- Fixed axle for two small steel gears that run one above the other in a servo.
- Datum: the plane on which the lower gear stands, which this part must provide; z up.
- The gears have bores of 1.000 to 1.025 mm, chamfered 0.1 mm at each end, and fill z 0.05 to 5.3. The upper one turns at up to 7,500 rpm, greased, and at least 0.03 mm of play is wanted.
- Below is a moulded plastic case. The mouth of the pin's seat in it is chamfered and holds nothing above z −0.15. A motor's face lies at z −1.3, partly under the pin, and some plastic must stay between.
- Above, a plastic cover begins at z 5.35 and can take the pin's end up to z 7.2.
- Side load at stall: 50 N at the lower end, 20 N at the upper.
- 20,000 a year.

The lower end is the difficulty: 50 N has to go into plastic with hardly any depth. A plain 0.97 mm shank in a seat 0.9 mm deep would press with 50 / (0.97 × 0.9) = 57 MPa. A foot 2.8 mm across brings this to 20 MPa, or 27 MPa with the chamfers taken off, and 0.4 mm of plastic remains over the motor. Its upper face is also the hard thrust face that the lower gear stands on.

The shank is 0.97 mm, which gives 0.03 mm of play in the smallest bore. Shear at the foot is 50 / 0.74 = 68 MPa, little for hardened 100Cr6. Bending weighs far more: the two end loads balance one of 70 N at about z 1.4, 1.9 mm above the middle of the foot's hold, so the shank sees 50 × 1.9 = 95 N mm, or 95 / 0.0896 = 1,060 MPa. Hardened 100Cr6 yields only above 1,500 MPa and bears this; a soft pin would bend. The pin runs on to z 7.1, for a second hold in the cover.

A thin shank with a broad foot is a natural headed part: the shank is extruded and the foot upset from wire, with no bar turned away. After hardening, shank, thrust face and foot are ground in one plunge, so they run true to each other.

The model, in CadQuery:

```python
"""Short pin, foot down.

z = 0 is the foot's underside, 0.9 below the brief's datum. PIN_TOP and SHORT_PAD_Z are heights above the servo's underside.
"""

import cadquery as cq

CLEAR = 0.15
BREAK = 0.1
BORE_PLAY = 0.03  # the least running play of a hardened gear on its pin, with room for grease; it comes off the pins
SHORT_BORE = 1
PIN_TOP = 19.4
SHORT_PIN_D = SHORT_BORE - BORE_PLAY
FOOT_D, FOOT_H = 2.8, 0.9
SHORT_PAD_Z = 12.3


def short_pin_profile(stock=0):
    """(radius, height): the pin stands over the motor, where there is no depth for a seat, so a broad foot spreads its load."""
    foot, shank, length = FOOT_D / 2 + stock, SHORT_PIN_D / 2 + stock, PIN_TOP - SHORT_PAD_Z + FOOT_H
    return [(0, 0), (foot - BREAK, 0), (foot, BREAK), (foot, FOOT_H + stock), (shank + BREAK, FOOT_H + stock), (shank, FOOT_H + stock + BREAK),
            (shank, length - CLEAR), (shank - CLEAR, length), (0, length)]


pin = cq.Workplane("XZ").polyline(short_pin_profile()).close().revolve(360, (0, 0, 0), (0, 1, 0))

result = pin
```
